- The upper of two plates that hold the arms of a spraying quadcopter. It lies 50 mm above the lower one. Sizes in mm from the aircraft's centre.
- Under it are four arm sockets on the diagonals, centred at radius 161. Each has an M6 bolt from above at its centre and M4 screws on a grid of 36 (radial) x 40. Foam seals on the arms begin at radius 192.
- Each arm lifts with 156 N at radius 697, which pushes this plate inward.
- Eight spacers with M3 threads stand at (±118, ±42) and (±42, ±118).
- Three electronic modules stick on top on 36 x 26 pads, centred at (0, 108), (0, -108) and (-108, 0). Their leads come up from a controller in the middle, which must stay within reach.
- Damp air under a canopy. 3,000 a year.

Each arm's moment, 156 N x 0.536 m = 84 N·m, reaches this plate as a push of about 1.6 kN toward the centre. A ring carries that from arm to arm and leaves the middle open for leads and hands.

I laser-cut it from 2 mm 6061-T6 sheet and anodise it. The opening is an octagon 176 mm across its flats, and the outer sides lie at 128 mm, so each side of the ring is 40 mm wide. It carries 1.6 / √2 = 1.1 kN, or about 14 MPa. Thin sheet in compression buckles before it yields. The spacers help there: they cut the longest free length from about 174 mm between sockets to 84 mm.

Ears 54 mm wide run out over the sockets to radius 189, 3 mm short of the seals. The modules' pads lie in the middle of the ring's sides. All corners have a 6 mm radius.

The model, in CadQuery:

```python
"""Top plate."""

import math
import cadquery as cq

CLEAR = {3: 3.4, 4: 4.5, 5: 5.5, 6: 6.6}  # clearance holes
ARM_ANGLES = (45, 135, 225, 315)
DECK_T = 2
DECK_WAIST, DECK_EAR, DECK_OPENING = 128, 27, 88
SPACER_AT = (118, 42)
SOCKET_R = 133
SOCKET_L = 56
SOCKET_SCREWS = (36, 40)
BOLT_R = SOCKET_R + SOCKET_L / 2
FLANGE_R = SOCKET_R + SOCKET_L


def flat(angle, x, y):
    a = math.radians(angle)
    return x * math.cos(a) - y * math.sin(a), x * math.sin(a) + y * math.cos(a)


SOCKET_GRID = [(x * SOCKET_SCREWS[0] / 2, y * SOCKET_SCREWS[1] / 2) for x in (-1, 1) for y in (-1, 1)]
SOCKET_HOLES = [flat(angle, BOLT_R + x, y) for angle in ARM_ANGLES for x, y in SOCKET_GRID]
BOLT_HOLES = [flat(angle, BOLT_R, 0) for angle in ARM_ANGLES]
SPACER_HOLES = [flat(90 * k, SPACER_AT[0], way * SPACER_AT[1]) for k in range(4) for way in (-1, 1)]

waist = DECK_WAIST * math.sqrt(2) - DECK_EAR
ear = [(waist, -DECK_EAR), (FLANGE_R, -DECK_EAR), (FLANGE_R, DECK_EAR), (waist, DECK_EAR)]
outline = [flat(angle, *corner) for angle in ARM_ANGLES for corner in ear]
opening = [flat(22.5 + 45 * k, DECK_OPENING / math.cos(math.pi / 8), 0) for k in range(8)]

part = (
    cq.Workplane("XY")
    .polyline(outline).close()
    .polyline(opening).close()
    .extrude(DECK_T)
    .edges("|Z").fillet(6)
)
for d, holes in ((CLEAR[4], SOCKET_HOLES), (CLEAR[6], BOLT_HOLES), (CLEAR[3], SPACER_HOLES)):
    part = part.faces(">Z").workplane(origin=(0, 0, DECK_T)).pushPoints(holes).hole(d)

result = part
```
